In a tape library a carriage climbs a single round shaft. Something must stop it from turning about that shaft, and this part does so by running on the edge of a steel sheet.

- The sheet's lip is 1.5 mm thick, upright, and runs the full height.
- Datum: the line of two M3 screws, 12 mm apart, on a flat pad of the carriage. The lip is centred between them and points at the pad. Its free end is 13 mm from the screw line, and the web behind it 33.5 mm.
- The shaft's axis is 61 mm from the screw line, on the other side.
- A cable bracket of 1.5 mm steel sheet lies on top of the fork, under the heads of the same screws.
- Fingers up to 240 mm from the shaft may stray by 0.4 mm either way at most.
- Torque about the shaft: 7 N m at worst, when the gripper jams with 60 N on a line 117 mm from the shaft.
- Travel of 466 mm at 300 mm/s, without grease.
- In assembly the carriage is lowered onto the lip from above.

Acetal slides dry on steel, so the part is cut from 6 mm acetal sheet and its slot is milled. The slot's width sets the picker's accuracy.

At 1.7 mm wide it leaves 0.1 mm either side of the lip. The fork's tip is 85 mm from the shaft, so the fingers stray by 0.1 × 240 / 85 = 0.28 mm, inside the 0.4 mm allowed. A tighter slot could bind where the sheet runs thick.

That is the play alone. A wave in the lip does not bind so short a fork, but turns the carriage and moves the fingers 240 / 85 = 2.8 times as far. The 0.12 mm left has room for a wave of only 0.04 mm, and a folded sheet of this length won't be that straight. The screws' play in their holes, 0.2 mm either way, can shift the fork and set the fingers off by another 0.2 × 240 / 85 = 0.56 mm. As the screws are only 12 mm apart, it can also skew the fork by 0.4 mm in 12 mm. That is 0.8 mm at the tip, 24 mm from the screw line, and 0.37 mm over the 11 mm of lip in the slot, which has only 0.2 mm of play in all: the fork can jam. While the screws are tightened, a jig in the carriage's bore must hold the slot in line with the shaft. So the fork alone does not keep the 0.4 mm. Both errors stay the same from trip to trip: after assembly the fingers' place must be measured at each height where they work, and the controller must correct for it.

The slot is 13 mm deep. The lip enters by 11 mm and stays 2 mm clear of the slot's end, while the tip keeps 9.5 mm from the web. The worst torque gives about 7 / 0.08 = 88 N on the lip. At the root of a prong, 10 mm wide and 13 mm long, that is 88 × 13 / 103 = 11 MPa, which acetal bears.

A 0.5 mm chamfer along the slot's lower edges leads the fork onto the lip as the carriage comes down. Two 3.4 mm holes take the screws.

CAD program (build123d, mm):

```python
"""Guide fork, drawn in its place in the library: the screw line is x = -150, the lip's middle y = 86 and the pad's face z = 31; the shaft lies toward +x."""

import math
from build123d import *

X, Y, Z = Vector(1, 0, 0), Vector(0, 1, 0), Vector(0, 0, 1)
CUT = Mode.SUBTRACT
SHEET = 1.5
M3_CLEAR = 3.4
GUIDE_Y = 86
FORK_X = -150
FORK_Z = 31
FORK_T = 6
FORK_GAP = 1.7
FORK_TIP, FORK_ROOT, FORK_LEAD_IN = -174, -161, 0.5  # the slot that runs on the sheet's lip, and is lowered onto it


def outline(*points):
    """A polygon; a third number rounds that corner."""
    clockwise = sum(a[0] * b[1] - a[1] * b[0] for a, b in zip(points, points[1:] + points[:1])) < 0
    with BuildSketch() as s:
        Polygon(*[p[:2] for p in points[::-1 if clockwise else 1]], align=None)
        for r in {p[2] for p in points if len(p) > 2 and p[2]}:
            fillet([v for v in s.vertices() if any(p[2:] == (r,) and math.dist(p[:2], (v.X, v.Y)) < 1e-6 for p in points)], r)
    return s.sketch


def rect(u0, u1, v0, v1, r=0):
    return outline((u0, v0, r), (u1, v0, r), (u1, v1, r), (u0, v1, r))


def slots(length, w, points, angle=0):
    with BuildSketch() as s:
        with Locations(*points):
            SlotOverall(length, w, rotation=angle)
    return s.sketch


def prism(axis, start, end, sketch, mode=Mode.ADD, draft=0):
    """Extrudes a sketch along x, y or z; it is drawn in the other two axes, and narrows toward the end by the draft."""
    plane = {"x": Plane.YZ.offset(start), "y": Plane.XZ.offset(-start), "z": Plane.XY.offset(start)}[axis]
    way = {"x": X, "y": Y, "z": Z}[axis] * math.copysign(1, end - start)
    faces = [f if f.normal_at().dot(way) > 0 else -f for f in (plane * sketch).faces()]
    extrude(faces, abs(end - start), dir=way, taper=draft, mode=mode)


def seats(way, points):
    """Places for fasteners: on the face under the head, with z pointing out of the work."""
    return [Location(Plane(origin=p, z_dir=way)) for p in points]


def holes(places, d, depth=6, mode=CUT):
    with Locations(*places):
        Cylinder(d / 2, depth, align=(Align.CENTER, Align.CENTER, Align.MAX), mode=mode)


SIDES = (-1, 1)
FORK_SCREWS = seats(Z, [(FORK_X, GUIDE_Y + s * 6, FORK_Z + FORK_T + SHEET) for s in SIDES])


def fork_blank():
    with BuildPart() as p:
        prism("z", FORK_Z, FORK_Z + FORK_T, rect(FORK_TIP, FORK_X + 7, GUIDE_Y - 11, GUIDE_Y + 11, 2))
        holes(FORK_SCREWS, M3_CLEAR, FORK_T + SHEET)
    return p.part


with BuildPart() as p:
    add(fork_blank())
    prism("z", FORK_Z, FORK_Z + FORK_T, slots(2 * (FORK_ROOT - FORK_TIP), FORK_GAP, [(FORK_TIP, GUIDE_Y)]), CUT)
    chamfer(p.edges().group_by(Axis.Z)[0].filter_by(lambda e: abs(e.center().Y - GUIDE_Y) < FORK_GAP and e.center().X < FORK_X), FORK_LEAD_IN)

result = p.part
```
